A control board sits in a plastic case with a flat lid, 119 x 105. Its leads come straight out through four slots, and water must not follow them in. Positions are from the lid's centre.

- **Slots:** 86 x 9 at y ±41; 9 x 44 at x ±48, y -4.
- **Leads at y -41** (x, diameter): -12.5, 4; -4, 2; 4, 3; 12.5, 2.5; ±21, ±29 and ±38.5, all 3.
- **Leads at y 41:** -30, 4; -17, 2; -7, 2; 8, 3; 30, 6.
- **Leads at x ±48:** y -20, -4 and 12, all 3.
- **Screw heads** of 5.5 bear on the lid at ±50, ±43.

Plugs are crimped on after the leads are threaded. The case is inside a vented pack, in splashes and some oil mist. 20 a year.

Twenty-one leads in four slots would need a crowd of separate grommets. One sheet over the whole lid does the job. I cut it from 2 mm nitrile, which stands the oil mist, and glue it down.

Each lead has its own hole, cut to suit its diameter. That's possible because the plugs go on afterwards, so no hole has to pass a plug. A hole as wide as its lead would have no squeeze on it, and water could creep in along it. So each hole is four fifths of its lead: 1.6, 2, 2.4, 3.2 and 4.8 mm for leads of 2, 2.5, 3, 4 and 6.

The sheet measures 117 x 103 mm, 1 mm inside the lid's edge, and leaves a 6 mm glued band between the slots and its outer edge. Four 7 mm holes let the screw heads bear on hard plastic instead of on rubber, which would creep and loosen them. Between these holes and the slots 3.5 mm of band remains, the narrowest place.

CAD program (OpenSCAD, mm):

```openscad
// Lead seal. Covers the case's slots. Each lead is threaded through its hole, which is smaller and grips it, before its plug is crimped on.

$fn = 96;

MAIN_HOLES = [for (x = [-50, 50], y = [-43, 43]) [x, y]];
MAIN_PLUGS = [  // x, y, the lead's diameter
    [-12.5, -41, 4],    // power
    [-4, -41, 2],       // oil
    [4, -41, 3],        // drive
    [12.5, -41, 2.5],   // pressure
    [-30, 41, 4],       // display
    [-17, 41, 2],       // fan
    [-7, 41, 2],        // coil
    [8, 41, 3],         // stop
    [30, 41, 6],        // service
    // left and right: valve, swing, load, foot, knee, hip
    for (s = [-1, 1], p = [[21, -41], [29, -41], [38.5, -41], [48, -20], [48, -4], [48, 12]])
        [s * p[0], p[1], 3]
];
CASE = [119, 105, 19];
LEAD_SEAL_T = 2;
LEAD_GRIP = 0.8;  // a hole's share of its lead's diameter

module rounded_rectangle(x, y, r) {
    offset(r = r)
        square([x - 2 * r, y - 2 * r], center = true);
}

module seal() {
    linear_extrude(LEAD_SEAL_T)
        difference() {
            rounded_rectangle(CASE[0] - 2, CASE[1] - 2, 5);
            for (p = MAIN_HOLES)
                translate(p)
                    circle(3.5);
            for (p = MAIN_PLUGS)
                translate([p[0], p[1]])
                    circle(LEAD_GRIP * p[2] / 2);
        }
}

seal();
```
